- Takes a side's drive from the reduction gear and hands it to the gear rows that run forward and back.
- Turns on a fixed 2 mm steel pin, the datum axis; heights are from the car's middle plane.
- Driven by a nylon pinion 15.0 mm away: module 0.6, 9 teeth, profile shift +0.4, teeth from 20 to 24.3 mm.
- Drives two nylon gears 17.6 mm away on opposite sides: module 0.8, 22 teeth, from 24.8 to 28.8 mm. It turns at their speed.
- Bosses at 20.3 and 29.0 mm limit it endwise.
- 626 rpm unloaded; 0.048 N m with the motor stalled, possibly all to one side.
- Greased, closed gearbox. 200,000 a year.

The pinion's distance fixes the large ring at 41 teeth, with a shift of −0.4 to match. The small ring is 22 teeth of module 0.8. I mould both in one piece, so no joint has to carry the torque. Acetal runs well against the nylon neighbours.

At stall one side gear can take 0.048/0.0088 = 5.5 N. On 4 mm of face that is about 5 MPa at the tooth root, so strength isn't the limit.

The large ring reaches under the side gears. It ends at 24 mm, 0.8 mm short of them, and the small ring's teeth start there.

A solid gear this thick would sink and go out of round. Pockets from both faces leave a 1.6 mm web, rims of 1.6 to 1.9 mm, and a slim hub. The 2.15 mm bore runs freely on the pin and has a lead-in at its lower end.

The part in CadQuery (millimetres):

```python
"""Centre gear."""

import math
import cadquery as cq

BACKLASH = 0.19
SECOND_WHEEL = (0.6, 41, -0.4)
SIDE_GEAR = (0.8, 22, 0)


def polar(radius, angle):
    return radius * math.cos(math.radians(angle)), radius * math.sin(math.radians(angle))


SECOND_STAGE = (20.5, 24)
SIDE_ROW = (24.8, 28.8)
PIN_D = 2


def led_hole(d, z0, z1, lead=0.3):
    """A hole from its mouth at z0, with a lead-in chamfer."""
    way, r = math.copysign(lead, z1 - z0), d / 2
    return turned([(0, z0), (r + lead, z0), (r, z0 + way), (r, z1), (0, z1)])


def turned(profile):
    """A profile of (radius, z) corners revolved about z."""
    return cq.Workplane("XZ").polyline(profile).close().revolve(360, (0, 0), (0, 1))


def gear(size, low, top):
    """An involute spur gear of 20 degrees from low to top, with a tooth on +x."""
    module, count, shift = size
    pitch, pressure = module * count / 2, math.radians(20)
    base, tip, root = pitch * math.cos(pressure), pitch + module * (1 + shift - 0.1 * (shift > 0)), pitch - module * (1.25 - shift)

    def involute(r):
        a = math.acos(min(base / r, 1))
        return math.tan(a) - a

    thick = module * (math.pi / 2 + 2 * shift * math.tan(pressure)) - BACKLASH / 2

    def half(r):
        return math.degrees(thick / (2 * pitch) + involute(pitch) - involute(r))

    flank = (root, max(pitch + module * (shift - 0.2), base), tip)
    outline = cq.Workplane("XY", origin=(0, 0, low))
    for k in range(count):
        a = 360 * k / count
        rise, fall = ([polar(r, a + way * half(r)) for r in flank] for way in (-1, 1))
        outline = outline.lineTo(*rise[0]) if k else outline.moveTo(*rise[0])
        outline = outline.threePointArc(rise[1], rise[2]).lineTo(*fall[2]).threePointArc(fall[1], fall[0])
    return outline.close().extrude(top - low)


wheel = (
    gear(SECOND_WHEEL, *SECOND_STAGE)
    .union(gear(SIDE_GEAR, SECOND_STAGE[1], SIDE_ROW[1]))
    .cut(turned([(2.6, SECOND_STAGE[0]), (9.6, SECOND_STAGE[0]), (9.4, SECOND_STAGE[1] - 1.6), (2.7, SECOND_STAGE[1] - 1.6)]))
    .cut(turned([(2.6, SIDE_ROW[1]), (6.2, SIDE_ROW[1]), (6, SECOND_STAGE[1]), (2.8, SECOND_STAGE[1])]))
    .cut(led_hole(PIN_D + 0.15, SECOND_STAGE[0], SIDE_ROW[1]))
)

result = wheel
```
